- **Job:** keep a cabinet's wheel at its distance. The wheel turns on a fixed 27 mm axle and could otherwise slide inward along it.
- **Datum:** the outer face of the bracket that holds the axle.
- **Wheel:** its hub's inner end is to run 34 mm from the datum, with about 1 mm of end play. The hub's face is 56 mm across. The rim's inner face is 30.5 mm from the cabinet's side panel, and the wheel's top stands higher than the cabinet's underside.
- **Room:** the cabinet's underside is 25 mm above the axle's centre.
- **Load:** the wheel pushes sideways when the machine is slewed on concrete. Allow its whole share of the weight, 1.1 kN (450 kg x 9.81 / 4).
- **Surroundings:** grease, dust and wet scale.
- **Quantity:** four to a machine, 1600 a year.

Left free, the wheel could slide 34 mm inward, and its rim would hit the cabinet after 30.5. A spacer between bracket and hub prevents that.

It is a piece of S235 tube, 38 mm outside with a 5 mm wall, sawn to 33 mm. That length leaves the wheel the 1 mm of play it needs to turn freely.

The bore of 28 mm slips over the 27 mm axle even when there is paint or dirt on it. The collar needs no fixing of its own, because bracket and hub hold it between them.

Its end has 518 mm² of steel, so 1.1 kN presses with only about 2 N/mm². The outside lies well within the hub's 56 mm face, and 6 mm below the cabinet. Two saw cuts and deburring finish it.

The model, in CadQuery:

```python
"""Axle collar. A length of tube between bracket and hub keeps the wheel off the cabinet."""

import cadquery as cq

WIDTH = 670
SIDE = WIDTH / 2
WHEEL_HUB = 46
AXLE_WALL = 5
TRACK = 776
AXLE_BRACKET_Y, AXLE_BRACKET_T, AXLE_COLLAR_D, WHEEL_PLAY = SIDE - 9, 10, 38, 1

length = (TRACK - WHEEL_HUB - AXLE_BRACKET_T) / 2 - AXLE_BRACKET_Y - WHEEL_PLAY

result = (
    cq.Workplane("XY")
    .circle(AXLE_COLLAR_D / 2)
    .circle(AXLE_COLLAR_D / 2 - AXLE_WALL)
    .extrude(length)
)
```
